- Needed: 8,000 a year, as the rear half of a magnetic air piston.
- Datum: the piston's middle, rearwards positive. Its rear face is at +14 mm.
- Front half: a cup 33.4 mm inside, its floor at -2.6 mm and its rim ending at +4.0 mm. The rim is 1.3 mm thick and must not be loaded endwise.
- Magnet: a bonded ring, 33 x 21 x 5 mm, in that cup; it must not be squeezed.
- Wear band: 8 mm wide, centred, on the cup's 36 mm outside; this part closes its rear side.
- Rod: 11.97 mm, sealed by an O-ring 12 x 1.5 mm.
- Bore: 40 mm, sealed by a U-cup 40 x 32 x 5.5 mm that is fitted over the rear.
- Clamping: 9 kN from a 17 mm face at +14 mm. Air at 10 bar.

The clamping force needs a path that avoids both magnet and rim, so I give this half a hub through the magnet. It is 20.8 mm in diameter and reaches from +2.6 to -2.6 mm, where it bears on the cup's floor. Its 5.2 mm length leaves the 5 mm magnet 0.2 mm of play. After edge breaks the end has about 196 mm². With 1,257 N from the air it sees at most 10,257 / 196 = 52 N/mm², little for aluminium 6061-T6.

Behind the magnet a 32.4 mm step enters the cup and closes it. The land's face is at +4.1 mm, 0.1 mm clear of the rim, and forms the wear band's rear wall.

The 39 mm land stays 0.5 mm off the bore. A groove with a 32 mm root, 6 mm wide, holds the U-cup behind a 36.5 mm flange that the seal can be stretched over. The rod's O-ring lies in a 14.4 mm groove.

All of it is round, so it is turned from bar.

The part in OpenSCAD (millimetres):

```openscad
// Rear piston half. Its hub carries the magnet and bears on the floor of the front half's cup.

$fn = 96;

STROKE = 100;
LENGTH = 105 + STROKE;
TRAVEL = STROKE + 1;  // the middle of the stroke's tolerance, +2/0
CAP = 27;
SPIGOT_LENGTH = 8;
BARREL = LENGTH - 2 * CAP;
BUMPER_THICK = 3;
PISTON = BARREL - 2 * SPIGOT_LENGTH - TRAVEL - 2 * BUMPER_THICK;
HALF = PISTON / 2;
LAND = 39;
FLANGE = 36.5;
FLANGE_THICK = 2;
CUP_GROOVE = [32, 6];  // diameter, width
CUP_END = HALF - FLANGE_THICK;
CUP_START = CUP_END - CUP_GROOVE[1];
BAND_WIDTH = 8;
MAGNET = 33;
MAGNET_BORE = 21;
MAGNET_WIDTH = 5;
RING_PLAY = 0.2;  // of band and magnet in their grooves
HUB = MAGNET_BORE - RING_PLAY;
HUB_END = (MAGNET_WIDTH + RING_PLAY) / 2;
BAND_END = (BAND_WIDTH + RING_PLAY) / 2;
TAIL = 12;
PISTON_GROOVE = [14.4, 2.1];  // diameter, width
PISTON_RING_Z = (BAND_END + HALF) / 2;
BREAK = 0.3;  // edge break

// Half section, radius by z; z = 0 is the middle of the piston.
module profile() {
    polygon([
        // hub and magnet shoulder
        [TAIL / 2 + BREAK, -HUB_END],
        [HUB / 2 - BREAK, -HUB_END],
        [HUB / 2, -HUB_END + BREAK],
        [HUB / 2, HUB_END],
        [MAGNET / 2 - BREAK, HUB_END],
        [MAGNET / 2 - BREAK, BAND_END],
        // land, cup groove and flange
        [LAND / 2, BAND_END],
        [LAND / 2, CUP_START],
        [CUP_GROOVE[0] / 2, CUP_START],
        [CUP_GROOVE[0] / 2, CUP_END],
        [FLANGE / 2, CUP_END],
        [FLANGE / 2, HALF - BREAK],
        [FLANGE / 2 - BREAK, HALF],
        // bore for the rod's tail, with the ring groove
        [TAIL / 2 + BREAK, HALF],
        [TAIL / 2, HALF - BREAK],
        [TAIL / 2, PISTON_RING_Z + PISTON_GROOVE[1] / 2],
        [PISTON_GROOVE[0] / 2, PISTON_RING_Z + PISTON_GROOVE[1] / 2],
        [PISTON_GROOVE[0] / 2, PISTON_RING_Z - PISTON_GROOVE[1] / 2],
        [TAIL / 2, PISTON_RING_Z - PISTON_GROOVE[1] / 2],
        [TAIL / 2, -HUB_END + BREAK],
    ]);
}

rotate_extrude() profile();
```
